The driven end of a tiller's rotor needs a journal. Axial positions are measured from the machine's middle.

- Rotor tube: 76 outside, 60 bore, ends at 640. The journal is to be welded to it. An end flange with a 76.4 bore sits at 675 to 685.
- Seal sleeve: 45 bore, pressed on, from 701 to 723. Its bore is chamfered 2.5 mm at the 701 end.
- Spherical roller bearing: 45 bore, from 723 to 746.
- Sprocket: from 746 to 783, bore with 42 involute teeth of module 1 and 20° pressure angle, chamfered 3 mm at the 746 end.
- End plate against the sprocket's face, with two 9 mm holes 22 apart. It must clamp sprocket, bearing and sleeve as one stack.

At worst the sprocket brings in 1,590 N·m, while the chain pulls sideways with 22.8 kN at 775.5. The rotor turns at 221 rpm and meets stones all day. The weld must be as strong as the tube's wall. We build 300 machines a year with one each.

Torque and chain pull meet in the neck beside the spline, 39.25 mm across. Torsion there is 16 × 1,590,000 / (π × 39.25³) = 134 MPa, and the chain adds about 102 MPa of bending. Together that is some 250 MPa, and the bending reverses every turn, so I choose 42CrMo4. It needs preheating before welding.

The stub is turned from bar. An 80 mm spigot, 0.05 mm under the tube's bore, holds it in line during welding. Behind it a cone widens from 62 to 76 mm over 10 mm, and forms a weld groove 7 mm deep against the tube's 8 mm wall. The root run must melt the last 1 mm too, or the weld is weaker than the wall.

The 76 mm collar carries the end flange and ends at 701, as the stop for the sleeve. The 45 mm seat is ground for sleeve and bearing, and starts with a short cone instead of a sharp corner. The spline is hobbed and ends at 782, 1 mm short of the sprocket's face, so the end plate presses on the sprocket. Two tapped M8 holes off the axis keep the plate from turning loose.

The model, in FreeCAD:

```python
"""Drive stub."""

import FreeCAD as App
import Part
from FreeCAD import Vector
from math import acos, cos, degrees, pi, radians, sin, tan

ROTOR_END = 640
ROTOR_D, ROTOR_WALL, SPIGOT_L = 76, 8, 80
BOSS_Y = 703
HUB_FROM = 746
HUB_Y = 783
END_BOLTS = [(-11, 0), (11, 0)]
SEAT_45 = 45.02
SPLINE_M = 1
LARGE_SPLINE = 42
CORE = {6: 5, 8: 6.8, 10: 8.5, 12: 10.2}  # tap drills
SMALL_THREAD = (8, 16)


def toward(length, angle, z):
    return Vector(length * cos(radians(angle)), length * sin(radians(angle)), z)


def turned(points):
    """A half section of (radius, z) revolved about z."""
    outline = Part.makePolygon([Vector(r, 0, z) for r, z in points + points[:1]])
    return Part.Face(outline).revolve(Vector(0, 0, 0), Vector(0, 0, 1), 360)


def tapped(d, depth):
    """A blind tapped hole, down from z = 0."""
    r, floor = CORE[d] / 2, -depth - 3
    return turned([(0, 0), (d / 2, 0), (d / 2, -depth), (r, -depth), (r, floor), (0, floor - 0.6 * r)])


def involute(pitch_r, r):
    """How far a 20 degree flank has turned from the pitch circle at radius r."""
    a, b = acos(min(1, pitch_r * cos(radians(20)) / r)), radians(20)
    return tan(a) - a - tan(b) + b


def spline(teeth, start, end):
    """A splined shaft's section, extruded from start to end."""
    pitch_r = SPLINE_M * teeth / 2
    radii = [pitch_r + h * SPLINE_M for h in (-1.25, -0.25, 1)]
    flank = [(r, degrees(pi / 2 / teeth - involute(pitch_r, r))) for r in radii]
    edges = []
    for i in range(teeth):
        turn = i * 360 / teeth
        rise = [toward(r, turn - a, start) for r, a in flank]
        fall = [toward(r, turn + a, start) for r, a in flank[::-1]]
        next_root = toward(radii[0], turn + 360 / teeth - flank[0][1], start)
        edges += [
            Part.Arc(*rise).toShape(),
            Part.LineSegment(rise[2], fall[0]).toShape(),
            Part.Arc(*fall).toShape(),
            Part.LineSegment(fall[2], next_root).toShape(),
        ]
    return Part.Face(Part.Wire(edges)).extrude(Vector(0, 0, end - start))


# Diameters over the teeth and of the neck where the hob runs out
LARGE_D, LARGE_NECK = SPLINE_M * (LARGE_SPLINE + 2), SPLINE_M * (LARGE_SPLINE - 2.5) - 0.25
RISE = 2.5
SPLINE_FROM, SPLINE_END, COLLAR_Y = HUB_FROM + 8, HUB_Y - 1, BOSS_Y - 2

# A long spigot centres it in the tube; the collar's bevel is the groove for a weld through the whole wall.
bore = ROTOR_D - 2 * ROTOR_WALL
spigot_r = (bore - 0.05) / 2
start, seat_end = ROTOR_END - SPIGOT_L, HUB_FROM - 2

blank = turned([
    (0, start),
    (spigot_r - 1, start),
    (spigot_r, start + 1),
    (spigot_r, ROTOR_END),
    (bore / 2 + 1, ROTOR_END),
    (bore / 2 + 1, ROTOR_END + 1),
    (ROTOR_D / 2, ROTOR_END + 11),
    (ROTOR_D / 2, COLLAR_Y),
    (49 / 2, COLLAR_Y),
    (SEAT_45 / 2, COLLAR_Y + 2),
    (SEAT_45 / 2, seat_end),
    (LARGE_NECK / 2, seat_end + 5),
    (LARGE_NECK / 2, SPLINE_FROM),
    (LARGE_D / 2, SPLINE_FROM + RISE),
    (LARGE_D / 2, SPLINE_END - 1),
    (LARGE_D / 2 - 1, SPLINE_END),
    (0, SPLINE_END),
])
# Half a tooth round, the seam falls in a tooth space and splits no tooth
blank = blank.rotated(Vector(0, 0, 0), Vector(0, 0, 1), 180 / LARGE_SPLINE)

tooth_spaces = Part.makeCylinder(30, SPLINE_END - SPLINE_FROM, Vector(0, 0, SPLINE_FROM)).cut(
    spline(LARGE_SPLINE, SPLINE_FROM, SPLINE_END)
)

result = blank.cut(tooth_spaces)
for x, y in END_BOLTS:
    result = result.cut(tapped(*SMALL_THREAD).translated(Vector(x, y, SPLINE_END)))

Part.show(result)
```
